This plate closes the motor end of a camera slider's rail, stands on two feet and carries the motor bracket. Datum: y from the rail's centre, z from the motor axis.

- Rail, on the inner side: web 30 x 12, round edges of 9 at y = ±19.5, all centred at z = 3.5, with an M5 thread in each edge.
- Feet: upright M5 bolts at y = ±61, entering 12 mm. Their lock rings bear at z = -21.
- Belt: 6 wide at y = 48.5, two runs, outermost at z = ±10.4.
- Bracket, on the outer side: edge at y = 31.5 to 38.5, with M4 threads at z = ±9.5 and 3 mm dowel holes, 7 deep, at z = ±3.
- The motor body covers y = -2.5 to 31.5, 0.5 off the outer face.
- The carriage stops on the inner face above z = 14.5, at y = ±32. Its rollers then stand 0.5 off, at z = -1 to 8.

Loads: 40 N on the feet, up to 100 N of belt pull. Stay below z = 22.5. Yearly need: 1,500.

The plate joins the rail, the feet and the bracket at exact places, so I mill it from 6061, from both sides, 10 mm thick. It measures 136 x 42, which leaves 4.5 mm outside each foot bolt at the underside. On the belt side the end slopes inward, and 2.8 mm is left at the bolt's tip.

A recess 1 mm deep follows the rail's outline with 0.2 of play and keeps the rail from turning. The rail screws are countersunk on the outside, because the motor covers one of them and stands only 0.5 off. The bracket's M4 heads sink 4.2 into the inner face for the same reason: the rollers come within 0.5 of it.

The dowels are pressed 6 deep into 2.98 holes and locate the bracket. The belt passes a window 11.2 x 25, with about 2 mm free above and below. Five more windows take out weight above and below the rail and on its side away from the belt.

The foot threads are 13.3 deep for 12 mm of bolt. They are tapped in a jig from the underside, which arches up 3.5 between the feet. Anodising protects the plate.

The part in FreeCAD (millimetres):

```python
"""Motor end plate, lying flat: x is the brief's y and y is its z, both from the same datum. z runs through the thickness from its middle, with the bracket's side at +z."""

import FreeCAD as App
import Part
from FreeCAD import Vector

M4 = (4, 0.7, 3.3, 4.5)
M5 = (5, 0.8, 4.2, 5.5)
LEAD_IN = 0.3
EDGE_BREAK = 0.4
M4_COUNTERBORE = 7.5
M5_COUNTERSINK = 11.2
AXIS_Z = 45  # the motor axis's height above the floor
RAIL_Z = 48.5
RAIL_THICK = 12
WEB_WIDTH = 30
BEAD_D = 9
BEAD_Y = 19.5
END_THICK, END_HEIGHT, END_HALF = 10, 42, 68
END_TOP_NEAR, END_TOP_FAR, END_KNEE, END_R = -44, 62, -5, 3
ARCH_HALF, ARCH_RISE = 54, 3.5
SEAT_DEPTH, SEAT_PLAY, SEAT_R = 1, 0.2, 1.6
WINDOW_R = 2
END_WINDOWS = (  # centres of the corner radii
    ((-17, 15.8), (0, 14), (17, 15.8)),
    ((4, -7), (4, -12), (17, -12.5), (21, -7)),
    ((-4, -7), (-21, -7), (-17, -12.5), (-4, -12)),
    ((-31, 15.5), (-41, 15.5), (-31, 4)),
    ((-31, -6.5), (-46, 10.5), (-54, 2), (-54, -14.5), (-31, -13)),
)
BELT_WINDOW_WIDTH, BELT_WINDOW_HEIGHT = 11.2, 25
RAIL_RISE = RAIL_Z - AXIS_Z
FOOT_Y = 61
FOOT_TAP_DEPTH = 13.3
BELT_Y = 48.5
MOTOR_FACE_Y = 31.5
MOTOR_PLATE_THICK = 7
UNIT_SCREW_Z = 9.5
UNIT_SCREW_SINK = 4.2
DOWEL_Z = 3
DOWEL_PRESS_D = 2.98
DOWEL_PRESS_DEPTH = 6
UNIT_SCREW_Y = MOTOR_FACE_Y + MOTOR_PLATE_THICK / 2
UNIT_SCREWS = [(UNIT_SCREW_Y, z) for z in (-UNIT_SCREW_Z, UNIT_SCREW_Z)]
DOWEL_PLACES = [(UNIT_SCREW_Y, z) for z in (-DOWEL_Z, DOWEL_Z)]
UP, DOWN = Vector(0, 0, 1), Vector(0, 0, -1)


def cut_all(part, tools):
    for tool in tools:
        part = part.cut(tool)
    return part


def plain_holes(part, mouths, outward, d, depth):
    """Holes from their mouths, with outward pointing out of the metal."""
    return cut_all(part, [Part.makeCylinder(d / 2, depth, p, -outward) for p in mouths])


def countersinks(part, mouths, outward, d, depth=None):
    depth = depth or d / 4
    return cut_all(part, [Part.makeCone(d / 2, d / 2 - depth, depth, p, -outward) for p in mouths])


def led_holes(part, mouths, outward, d, depth):
    """Holes with a lead-in chamfer."""
    part = plain_holes(part, mouths, outward, d, depth)
    return countersinks(part, mouths, outward, d + 2 * LEAD_IN, 2 * LEAD_IN)


def pilot_depth(thread, depth):
    """How deep the tap drill goes under a blind thread."""
    return depth + 1.6 * thread[1]


def blind_threads(part, mouths, outward, thread, depth):
    part = led_holes(part, mouths, outward, thread[0], depth)
    return plain_holes(part, mouths, outward, thread[2], pilot_depth(thread, depth))


def prism(face, middle, half):
    """A face in XY, extruded by half to each side of z = middle."""
    return face.translated(Vector(0, 0, middle - half)).extrude(Vector(0, 0, 2 * half))


def end_edges(part):
    """The outer edges of a prism's top and bottom."""
    return [e for e in part.Edges if abs(e.CenterOfMass.z) > END_THICK / 2 - 0.01]


def upright_edges(part):
    return [e for e in part.Edges if abs(e.CenterOfMass.z) < 0.01]


def end_outline():
    top = END_HEIGHT / 2
    points = [(ARCH_HALF, -top), (END_HALF, -top), (END_TOP_FAR, top), (END_TOP_NEAR, top),
              (-END_HALF, END_KNEE), (-END_HALF, -top), (-ARCH_HALF, -top)]
    lines = Part.makePolygon([Vector(x, y, 0) for x, y in points])
    arch = Part.Arc(Vector(-ARCH_HALF, -top, 0), Vector(0, ARCH_RISE - top, 0), Vector(ARCH_HALF, -top, 0))
    return Part.Face(Part.Wire(lines.Edges + [arch.toShape()]))


def rounded_rectangle(x, y, width, height, r):
    """A rectangle centred on x, y with rounded corners."""
    corner = Vector(x - width / 2 + r, y - height / 2 + r, 0)
    return Part.makePlane(width - 2 * r, height - 2 * r, corner).makeOffset2D(r)


def end_windows():
    windows = []
    for corners in END_WINDOWS:
        points = [Vector(x, y, 0) for x, y in corners]
        windows.append(Part.Face(Part.makePolygon(points + points[:1])).makeOffset2D(WINDOW_R))
    windows.append(rounded_rectangle(BELT_Y, 0, BELT_WINDOW_WIDTH, BELT_WINDOW_HEIGHT, WINDOW_R))
    return windows


def web_seat():
    return rounded_rectangle(0, RAIL_RISE, WEB_WIDTH + 2 * SEAT_PLAY, RAIL_THICK + 2 * SEAT_PLAY, SEAT_R)


def bead_seat():
    r = BEAD_D / 2 + SEAT_PLAY
    low, high = RAIL_RISE - r, RAIL_RISE + r
    a, b = Vector(-BEAD_Y, low, 0), Vector(BEAD_Y, low, 0)
    c, d = Vector(BEAD_Y, high, 0), Vector(-BEAD_Y, high, 0)
    return Part.Face(Part.Wire([
        Part.LineSegment(a, b).toShape(),
        Part.Arc(b, Vector(BEAD_Y + r, RAIL_RISE, 0), c).toShape(),
        Part.LineSegment(c, d).toShape(),
        Part.Arc(d, Vector(-BEAD_Y - r, RAIL_RISE, 0), a).toShape(),
    ]))


def end_plate(inward):
    """The plate without the bracket's holes. It lies flat about z = 0, and inward (1 or -1) is the side that takes the rail."""
    half = END_THICK / 2
    foot = -END_HEIGHT / 2
    plate = prism(end_outline(), 0, half)
    plate = plate.makeFillet(END_R, [e for e in upright_edges(plate) if e.CenterOfMass.y > foot + 1])
    plate = plate.makeFillet(END_R / 3, [e for e in upright_edges(plate)
                                         if e.CenterOfMass.y < foot + 1 and abs(e.CenterOfMass.x) > ARCH_HALF + 1])
    plate = plate.makeChamfer(EDGE_BREAK, end_edges(plate))
    plate = cut_all(plate, [prism(window, 0, half) for window in end_windows()])
    plate = cut_all(plate, [prism(seat, inward * half, SEAT_DEPTH) for seat in (web_seat(), bead_seat())])
    outward = Vector(0, 0, -inward)
    screws = [Vector(y, RAIL_RISE, -inward * half) for y in (-BEAD_Y, BEAD_Y)]
    plate = plain_holes(plate, screws, outward, M5[3], END_THICK)
    plate = countersinks(plate, screws, outward, M5_COUNTERSINK)
    feet = [Vector(y, foot, 0) for y in (-FOOT_Y, FOOT_Y)]
    return blind_threads(plate, feet, Vector(0, -1, 0), M5, FOOT_TAP_DEPTH)


plate = end_plate(-1)
plate = led_holes(plate, [Vector(y, z, END_THICK / 2) for y, z in UNIT_SCREWS], UP, M4[3], END_THICK)
plate = plain_holes(plate, [Vector(y, z, -END_THICK / 2) for y, z in UNIT_SCREWS], DOWN, M4_COUNTERBORE, UNIT_SCREW_SINK)
plate = led_holes(plate, [Vector(y, z, END_THICK / 2) for y, z in DOWEL_PLACES], UP, DOWEL_PRESS_D, DOWEL_PRESS_DEPTH)

result = plate.removeSplitter()
Part.show(result)
```
